- Task: lag behind a starter's reel at each change of direction, and by that lag swing two pawls out or let them fold and hold them in.
- Datum: the upper face of the centre screw's 16 mm head; heights upwards. The screw's shoulder is 9 mm.
- A coil spring, 11.6 mm outside, presses this part on the head with about 20 N.
- Reel: hub end at 2.5 mm, bore 15.15 mm. The fixed post inside it ends at 4.9 mm.
- Pawls: from 2.7 to 5.7 mm, pivots at radius 16.5 mm, 0° and 180°.
- Free paths at radius 17 mm for 4 mm features: −70° to −33° to push the pawls, 30° to 67° to block their tails; the same again opposite. Ribs of the reel, from 5.9 mm up, end these paths.
- Cup round it: 56 mm bore. Room below: 5.5 mm.
- Runs dry. 200,000 a year.

It must slip dry under a steady load, so I mould it in acetal, which slides on steel without grease.

The disc is 52 mm across, 2 mm clear of the cup all round, and 2.3 mm thick. Its 9.3 mm hole turns on the screw's shoulder. A rim and six ribs, 2.5 mm deep, stiffen the underside outside the screw's head.

Four 4 mm pegs stand on radius 17 mm. Those at −70° and 110° push the pawls out; those at 30° and 210° stand behind the tails. They rise to 9.5 mm, so they pass the pawls and meet the reel's ribs, which limit the lag to 37°. Their last 2 mm is pointed, to find the gaps at assembly.

A short spigot, 14.85 mm across, centres the plate in the reel's bore and surrounds the coil spring. It stops 0.6 mm short of the post, so only the spring sets the friction.

CAD program (CadQuery, mm):

```python
"""Friction plate. Its underside lies on z = 0. Two pegs swing the pawls out, two keep them folded by their tails; the spigot runs in the reel's hub."""

from math import radians, tan
import cadquery as cq

POST_END_Z = 10.4
WELL_D = 12.2
DRAFT = 0.6
BORE_D = 15.15
RIB_T = 2
PEG_R = 17
PEG_D = 4
PEG_AT = -70
KEEPER_AT = 30
PEG_Z, PEG_POINT, PEG_TIP_D = 15, 2, 1.2
PLATE_D, PLATE_T, PLATE_Z, PLATE_RIBS, PLATE_RIB_T, PLATE_RIB_H = 52, 2.3, 5.5, 6, 1.4, 2.5
SHOULDER_D = 9
HEAD_D = 16


def slope(angle):
    return tan(radians(angle))


def ring_wall(r0, r1, root, tip):
    """Section points of a wall that thins from its root to its tip."""
    lean = abs(tip - root) * slope(DRAFT)
    return [(r0, root), (r0 + lean, tip), (r1 - lean, tip), (r1, root)]


rim, hole = PLATE_D / 2, SHOULDER_D / 2 + 0.15
section = [
    (hole, 0),
    *ring_wall(rim - RIB_T, rim, 0, -PLATE_RIB_H),
    (rim, PLATE_T),
    *reversed(ring_wall(WELL_D / 2, BORE_D / 2 - 0.15, PLATE_T, POST_END_Z - PLATE_Z - 0.6)),
    (hole, PLATE_T),
]
plate = cq.Workplane("XZ").polyline(section).close().revolve(360, (0, 0, 0), (0, 1, 0))

# the inner corners where the walls meet the disc
plate = (
    plate.edges("%CIRCLE")
    .filter(lambda e: -1 < e.Center().z < PLATE_T + 1 and hole + 1 < e.radius() < rim - 1)
    .fillet(0.3)
)

rib_length = rim - HEAD_D / 2 - RIB_T
ribs = (
    cq.Workplane("XY")
    .workplane(invert=True)
    .polarArray(HEAD_D / 2 + 1 + rib_length / 2, 0, 360, PLATE_RIBS)
    .rect(rib_length, PLATE_RIB_T)
    .extrude(PLATE_RIB_H, taper=DRAFT)
)
plate = plate.union(ribs)

# pointed, to find their way past the pawls
peg = (
    cq.Workplane("XZ")
    .moveTo(PEG_R, PLATE_T)
    .lineTo(PEG_R + PEG_D / 2, PLATE_T)
    .lineTo(PEG_R + PEG_D / 2 - 0.05, PEG_Z - PLATE_Z - PEG_POINT)
    .lineTo(PEG_R + PEG_TIP_D / 2, PEG_Z - PLATE_Z)
    .lineTo(PEG_R, PEG_Z - PLATE_Z)
    .close()
    .revolve(360, (PEG_R, 0, 0), (PEG_R, 1, 0))
)
for start in (PEG_AT, KEEPER_AT):
    for angle in (start, start + 180):
        plate = plate.union(peg.rotate((0, 0, 0), (0, 0, 1), angle))

result = plate
```
